Please design the driven half of the coupling in an air-driven indexing table. It lies in a recess 130.2 mm across and 5 mm deep, corner radius 0.6 mm, closed above by the table plate. Heights are from the recess floor.

The drive's crown, 93 mm across and 3.7 mm high, comes down from above until its underside is at −0.7. It has 24 slots, one every 15° from 0°, 6 mm wide and open outwards, with round inner ends centred 44.3 mm from the axis. Its 82 mm neck stays in the middle. It must enter without catching.

Twelve sprung sleeves, at 0°, 30° and so on, 57 mm from the axis, press on the top with 90° cones. Their 6.5 mm tips should sit 1 mm deep; each pushes with 172 N as it rides out. The drive's 78.5 N m must pass, but a blocked table must slip by about 200 N m and line up again. Greased; 500 a year.

The ring has two jobs: take the crown at every station, and slip when the table is blocked.

For the first it has 24 inward dogs, 5.5 mm wide, with 0.25 mm of play on each flank. Their tips stop 0.8 mm short of the neck. The top edges have a lead-in 0.8 mm wide and 1.4 mm deep. It ends above the 3 mm that the crown engages, so it takes nothing from the working flanks. At 200 N m each dog carries 200 / (24 × 0.0455) = 183 N, if all share.

For the second, twelve 6 mm holes have 90° countersinks, 8.5 mm across. Slip comes at 12 × 172 N × 0.057 m × 1.4 to 1.7 for friction, or 165 to 200 N m, still to be tested. The seats are 30° apart, so the stations line up again.

At 4.8 mm thick it keeps 0.2 mm of end play. It is turned and milled from 16MnCr5, case-hardened for the sliding seats and dogs, and ground on both faces.

CAD program (FreeCAD, mm):

```python
"""Ring gear."""

import FreeCAD as App
import Part
from FreeCAD import Vector
from math import asin, cos, degrees, radians, sin, sqrt, tan


def polar(r, *angles):
    return [Vector(r * cos(radians(a)), r * sin(radians(a)), 0) for a in angles]


GEAR_R = 65
GEAR_T = 4.8
GEAR_ROOT_R = 48.5
GEAR_FILLET = 2.1
GEAR_CHAMFER = 0.8
DOGS, DOG_W, DOG_R, DOG_PLAY, DOG_LEAD = 24, 6, 44.3, 0.25, 0.8
DETENT_R = 57
DETENTS = polar(DETENT_R, *range(0, 360, 30))
SEAT_HOLE = 6
SEAT_D = 8.5
SEAT_ANGLE = 90


def ring_gear_opening():
    half = DOG_W / 2 - DOG_PLAY
    tip = DOG_R + DOG_PLAY  # centre of the dog's round end
    pitch = 360 / DOGS

    # Fillet between the dog's flank and the root circle
    centre_r = GEAR_ROOT_R - GEAR_FILLET
    centre_y = half + GEAR_FILLET
    centre_x = sqrt(centre_r**2 - centre_y**2)
    root_angle = degrees(asin(centre_y / centre_r))
    middle = polar(GEAR_FILLET, (root_angle - 90) / 2)[0] + Vector(centre_x, centre_y, 0)
    start, end, root_middle, following = polar(
        GEAR_ROOT_R, -root_angle, root_angle, pitch / 2, pitch - root_angle
    )

    # One dog on +x and the root arc that follows it
    points = [
        start,
        Vector(middle.x, -middle.y, 0),
        Vector(centre_x, -half, 0),
        Vector(tip, -half, 0),
        Vector(tip - half, 0, 0),
        Vector(tip, half, 0),
        Vector(centre_x, half, 0),
        middle,
        end,
        root_middle,
        following,
    ]
    edges = []
    for i in range(DOGS):
        turn = App.Rotation(Vector(0, 0, 1), i * pitch)
        p = [turn.multVec(v) for v in points]
        edges += [
            Part.Arc(p[0], p[1], p[2]).toShape(),
            Part.LineSegment(p[2], p[3]).toShape(),
            Part.Arc(p[3], p[4], p[5]).toShape(),
            Part.LineSegment(p[5], p[6]).toShape(),
            Part.Arc(p[6], p[7], p[8]).toShape(),
            Part.Arc(p[8], p[9], p[10]).toShape(),
        ]
    return Part.Face(Part.Wire(edges))


gear = Part.makeCylinder(GEAR_R, GEAR_T)
gear = gear.makeChamfer(GEAR_CHAMFER, [e for e in gear.Edges if e.CenterOfMass.z < 0.001])
gear = gear.cut(ring_gear_opening().extrude(Vector(0, 0, GEAR_T)))

# Lead on the dogs: DOG_LEAD across the top face, the longer leg down the walls
top = max(gear.Faces, key=lambda f: f.CenterOfMass.z)
rim = [w for w in top.Wires if not w.isSame(top.OuterWire)][0].Edges
lead = [DOG_LEAD, DOG_LEAD / tan(radians(30))]
# makeChamfer lays the first size on the first face that holds the edge
first = next(f for f in gear.Faces if any(e.isSame(rim[0]) for e in f.Edges))
if not first.isSame(top):
    lead.reverse()
gear = gear.makeChamfer(lead[0], lead[1], rim)

# Countersunk detent seats
sink = (SEAT_D - SEAT_HOLE) / 2 / tan(radians(SEAT_ANGLE / 2))
seat = Part.makeCylinder(SEAT_HOLE / 2, GEAR_T).fuse(
    Part.makeCone(SEAT_HOLE / 2, SEAT_D / 2, sink, Vector(0, 0, GEAR_T - sink))
)
gear = gear.cut([seat.translated(p) for p in DETENTS])

result = gear
Part.show(result)
```
